- Rear end of an electric cylinder's body. It holds the ball screw's bearings and passes up to 350 N of thrust, both ways, into the barrel.
- Distances run forward from the rear joint face.
- Bearings: a back-to-back pair, each 8 x 22 x 7 mm, lying from 5 to 19 mm. They enter from the rear. Only their outer rings, beyond 17.5 mm diameter, may touch the housing.
- An M24x1 ring clamps them; its thread lies from -4 to 2 mm.
- Barrel: 45 mm square, end face at 26 mm, bore 32 mm, four M6 threads on a 32.5 mm square.
- Four M6 cap screws have heads 10 mm across and 20 mm long, which must end below the rear face. The belt housing bolts into them and centres by a 30 mm bore.
- A bumper, 27 mm across and 4 mm thick, meets the ball nut at 31 mm.
- Dry hall with carton dust; 1,000 a year.

The bearings, barrel and belt housing must share one axis, so this part is mostly seats and pilots. I mill it from 6061 square bar; a casting would need the same cuts afterwards. Bearing seat, ring thread and rear spigot are cut in one set-up.

The M24x1 thread has a 23 mm core, so the 22 mm bearings pass through it. A lead-in then guides them into the seat. They stop on a shoulder with an 18 mm bore, which touches only the outer ring. A pull of the rod gives 350 / 126 = 2.8 N/mm² there; a push goes to the threaded ring.

The front pilot is 31.96 mm for the 32 mm barrel, and its end is recessed 2 mm for the bumper. The rear spigot is 29.88 mm.

Counterbores of 10.5 x 20.5 mm sink the screw heads by 0.5 mm and leave 5.5 mm of metal under them. The 6.5 mm corner radius is concentric with each screw, so the wall outside the head is an even 1.25 mm.

The part in OpenSCAD (millimetres):

```openscad
// Bearing housing.

$fn = 96;
eps = 0.01;

function four(x, y) = [[x, y], [-x, y], [-x, -y], [x, -y]];

PITCH = 1;  // M24 ring thread
CLEAR = 6.6;  // M6 cap bolts
PLAY = 0.04;  // comes off a pilot that centres in a bore
EDGE = 0.3;
// the mouth of a bore that takes a bearing, bush or seal
ENTRY_L = 0.8;
ENTRY_SLOPE = tan(30);
FRAME = 45.5;
FRAME_R = 6.5;
SPIGOT_D = 30;
SPIGOT_PLAY = 0.12;  // d11
CAP_BOLTS = four(16.25, 16.25);
BEARING_HOUSING_L = 26;
PILOT_L = 3;
REAR_SPIGOT_L = 4;
CAP_SINK_D = 10.5;
CAP_SINK_L = 20.5;
BUMPER_BORE = 18;
BUMPER_SEAT_D = 27.2;
BUMPER_SUNK = 2;
BORE = 32;
FIXED_BEARING = [8, 22, 7];  // a matched pair of 708, back to back
FIXED_AT = 5;
SHOULDER_AT = FIXED_AT + 2 * FIXED_BEARING[2];
RING_THREAD = 24;
RING_TAP_L = 7.5;
RING_CORE_TO = RING_TAP_L + 2 * PITCH - REAR_SPIGOT_L;

end = BEARING_HOUSING_L + PILOT_L;

// Revolves an outline of [diameter, z] about Z.
module turned(points) {
    rotate_extrude()
        polygon([for (p = points) [p[0] / 2, p[1]]]);
}

module boss(d, z0, z1, spots = [[0, 0]]) {
    for (s = spots)
        translate([s[0], s[1], z0])
            cylinder(d = d, h = z1 - z0);
}

// A housing's body, with both rims broken.
module block(w, r, length) {
    c = w / 2 - r;
    hull() {
        boss(2 * (r - EDGE), 0, length, four(c, c));
        boss(2 * r, EDGE, length - EDGE, four(c, c));
    }
}

// The ring's thread and core, the bearings' seat, the bumper's bore and seat.
module bore() {
    bearing_d = FIXED_BEARING[1];
    turned([
        [0, -REAR_SPIGOT_L - eps],
        [RING_THREAD, -REAR_SPIGOT_L - eps],
        [RING_THREAD, RING_TAP_L - REAR_SPIGOT_L],
        [RING_THREAD - PITCH, RING_TAP_L - REAR_SPIGOT_L],
        [RING_THREAD - PITCH, RING_CORE_TO],
        [bearing_d + 2 * ENTRY_L * ENTRY_SLOPE, RING_CORE_TO],
        [bearing_d, RING_CORE_TO + ENTRY_L],
        [bearing_d, SHOULDER_AT],
        [BUMPER_BORE, SHOULDER_AT],
        [BUMPER_BORE, end - BUMPER_SUNK],
        [BUMPER_SEAT_D, end - BUMPER_SUNK],
        [BUMPER_SEAT_D, end + eps],
        [0, end + eps]
    ]);
}

difference() {
    union() {
        block(FRAME, FRAME_R, BEARING_HOUSING_L);
        boss(SPIGOT_D - SPIGOT_PLAY, -REAR_SPIGOT_L, 1);
        boss(BORE - PLAY, BEARING_HOUSING_L - 1, end);
    }
    bore();
    boss(CLEAR, -eps, BEARING_HOUSING_L + eps, CAP_BOLTS);
    boss(CAP_SINK_D, -eps, CAP_SINK_L, CAP_BOLTS);
}
```
